A curved door panel revolves about an upright axis and hangs from above. Its lower edge needs a guide, or a leaning hand would push it against the goods bay.

Datum: door axis and top of the bay's plate; angles run anticlockwise from +x.

- The panel's edge is 3.5 mm thick, between radii 204.5 and 208, and ends 5 mm above the plate.
- It sweeps from -144 to +68 degrees.
- The plate has M4 threads at radius 192, at -138, -88, -38, 12 and 62 degrees.
- The bay's floor begins 9 mm above the plate, inside radius 192.
- Nothing may stand beyond radius 212.5.
- Sideways load on the edge: 30 N. The panel is polycarbonate and must run quietly without grease.
- 2,000 a year.

The track should touch the panel only when someone leans on it, and then slide. Acetal runs dry against polycarbonate, and a moulding gives groove and feet in one piece.

The groove is 6 mm wide round radius 206.2, which leaves about 1.2 mm on each side of the panel. Its floor is 2.5 mm thick, so the hanging door clears it by 2.5 mm. The walls rise to 13 mm and overlap the panel by 8 mm. They are 2.5 mm thick at the root and drafted 1 degree, so the groove opens upward and the piece leaves a straight mould.

The arc runs 2 degrees past the panel at both ends of its travel. Five flat feet reach inward to the plate's threads; foot and screw head together are 4.7 mm high and stay below the bay's floor. Their 5 mm holes allow for the moulding's shrinkage.

The model, in build123d:

```python
"""Door track."""

import math
from build123d import *

DRAFT = 1  # degrees
CLEAR = {3: 3.4, 4: 4.5, 5: 5.5, 6: 6.6, 8: 9}  # ISO 273, medium
DOOR_HALF = 54
DOOR_SWING = 104
TRACK_R, TRACK_GROOVE, TRACK_WALL, TRACK_H, TRACK_OVER = 206.2, 6, 2.5, 13, 2
TRACK_SCREW_R, TRACK_SCREW_ANGLES = 192, (-138, -88, -38, 12, 62)


def tan(degrees):
    return math.tan(math.radians(degrees))


def polar(radius, degrees):
    return radius * math.cos(math.radians(degrees)), radius * math.sin(math.radians(degrees))


def blended(rows, plane=Plane.XZ, close=False):
    """Lines through rows (u, v), with an arc wherever a row gives a radius."""
    points, runs, edges = [Vector(*row[:2]) for row in rows], [], []
    for k, (row, here) in enumerate(zip(rows, points)):
        if len(row) < 3:
            runs.append([here])
            continue
        back, on = (points[k - 1] - here).normalized(), (points[(k + 1) % len(rows)] - here).normalized()
        half = math.acos(back.dot(on)) / 2
        reach, sag = row[2] / math.tan(half), row[2] / math.sin(half) - row[2]
        runs.append([here + back * reach, here + (back + on).normalized() * sag, here + on * reach])
    runs = [[plane.from_local_coords(p) for p in run] for run in runs]
    for k, run in enumerate(runs):
        if len(run) == 3:
            edges.append(Edge.make_three_point_arc(*run))
        if close or k + 1 < len(runs):
            edges.append(Edge.make_line(run[-1], runs[(k + 1) % len(runs)][0]))
    return edges


def outline(rows, plane=Plane.XZ):
    return Face(Wire(blended(rows, plane, close=True)))


def turned(rows, start=0, angle=360):
    """The closed section (radius, height) revolved about Z."""
    return Solid.revolve(outline(rows, Plane.XZ.rotated((0, 0, start))), angle, Axis.Z)


TRACK_SCREWS = [polar(TRACK_SCREW_R, a) for a in TRACK_SCREW_ANGLES]

a, b, lean = TRACK_R - TRACK_GROOVE / 2, TRACK_R + TRACK_GROOVE / 2, TRACK_H * tan(DRAFT)
section = ((a - TRACK_WALL, 0), (b + TRACK_WALL, 0), (b + TRACK_WALL - lean, TRACK_H), (b + lean, TRACK_H, 1), (b, TRACK_WALL, 1),
           (a, TRACK_WALL, 1), (a - lean, TRACK_H, 1), (a - TRACK_WALL + lean, TRACK_H))
with BuildPart() as track:
    add(turned(section, -90 - DOOR_HALF - TRACK_OVER, 2 * (DOOR_HALF + TRACK_OVER) + DOOR_SWING))
    with BuildSketch():
        with Locations([Location(polar(TRACK_SCREW_R + 2.5, angle), angle) for angle in TRACK_SCREW_ANGLES]):
            RectangleRounded(19, 16, 2)
        with Locations(TRACK_SCREWS):
            Circle(CLEAR[4] / 2 + 0.25, mode=Mode.SUBTRACT)
    extrude(amount=TRACK_WALL)

result = track.part
```
